Between a laser head's optics block and its nozzle we need a gas-tight tube. Datum: the block's underside, on the beam's axis.

The block has a 25 mm bore, four M4 threads on a 53 circle, and an O-ring in a recess of Ø30.2 that needs a flat face over it. At 68 mm below the datum sits a sensing ceramic with a flat face and a collar of Ø23. A ring nut, M27 × 1, pulls it up against the tube's end, and an O-ring of 14 × 2 is to seal there. The nut reaches up to 59 mm below the datum.

The beam narrows evenly from 12 mm at the datum to 3 mm at the ceramic and must not touch. Nitrogen at 20 bar fills the tube. Spatter and warm gas surround it. One per head, 60 heads a year.

The tube is round throughout and has to keep ceramic and beam in line, so it is turned from 6061. A 3 mm spigot of Ø24.96 centres it in the block, and a flange of Ø63 × 8 covers the O-ring and takes four M4 screws. Gas on the Ø30.2 recess pulls with 1.4 kN, 360 N a screw.

Outside it steps down from Ø44 to the M27 × 1 thread, with a relief of Ø25 behind the thread so that the nut runs freely. The bore is Ø22 for the first 32 mm and narrows to Ø14 at 40, where the beam is 7 mm wide.

The end has a recess of Ø19.2 × 1.5 for the 14 × 2 ring, which is squeezed by a quarter when the ceramic is drawn up. At the relief the wall is still 5.5 mm, and beside the recess about 3.3 under the thread.

The model, in CadQuery:

```python
"""Nozzle barrel. z = 0 is the block's underside, and z points down to the nozzle."""

import cadquery as cq

CLEAR = {3: 3.4, 4: 4.5, 5: 5.5, 6: 6.6, 8: 9, 10: 11, 12: 13.5, 16: 17.5}
FIT = 0.04
BEAM_D = 25
GROOVE_W = 2.6
GROOVE_H = 1.5
GAS_WAY = 14
BARREL_FLANGE = 63
BARREL_T = 8
BARREL_PCD = 53
LOWER_BARREL = (44, 68)
NUT_THREAD = 27


def turned(profile):
    """Revolves (radius, height) points."""
    return cq.Workplane("XZ").polyline(profile).close().revolve(360, (0, 0, 0), (0, 1, 0))


def sleeve(d, bore, z0, z1):
    return cq.Workplane("XY", origin=(0, 0, z0)).circle(d / 2).circle(bore / 2).extrude(z1 - z0)


def barrel_foot(bore):
    return [(bore / 2, -3), ((BEAM_D - FIT) / 2, -3), ((BEAM_D - FIT) / 2, 0), (BARREL_FLANGE / 2, 0), (BARREL_FLANGE / 2, BARREL_T)]


LOWER_L = LOWER_BARREL[1]
NOZZLE_BARREL = barrel_foot(22) + [(LOWER_BARREL[0] / 2, BARREL_T), (LOWER_BARREL[0] / 2, LOWER_L - 20), (16, LOWER_L - 14), (NUT_THREAD / 2, LOWER_L - 14),
                                   (NUT_THREAD / 2, LOWER_L - 0.7), (NUT_THREAD / 2 - 0.7, LOWER_L), (GAS_WAY / 2 + GROOVE_W, LOWER_L),
                                   (GAS_WAY / 2 + GROOVE_W, LOWER_L - GROOVE_H), (GAS_WAY / 2, LOWER_L - GROOVE_H), (GAS_WAY / 2, 40), (11, 32)]
BARREL_RELIEF = (NUT_THREAD - 2, LOWER_L - 14, LOWER_L - 11)


def barrel(profile):
    holes = (
        cq.Workplane("XY")
        .polarArray(BARREL_PCD / 2, 45, 360, 4)
        .circle(CLEAR[4] / 2)
        .extrude(BARREL_T)
    )
    return turned(profile).cut(holes)


def relief(d, z0, z1):
    return sleeve(d + 2.5, d, z0, z1)


result = barrel(NOZZLE_BARREL).cut(relief(*BARREL_RELIEF))
```
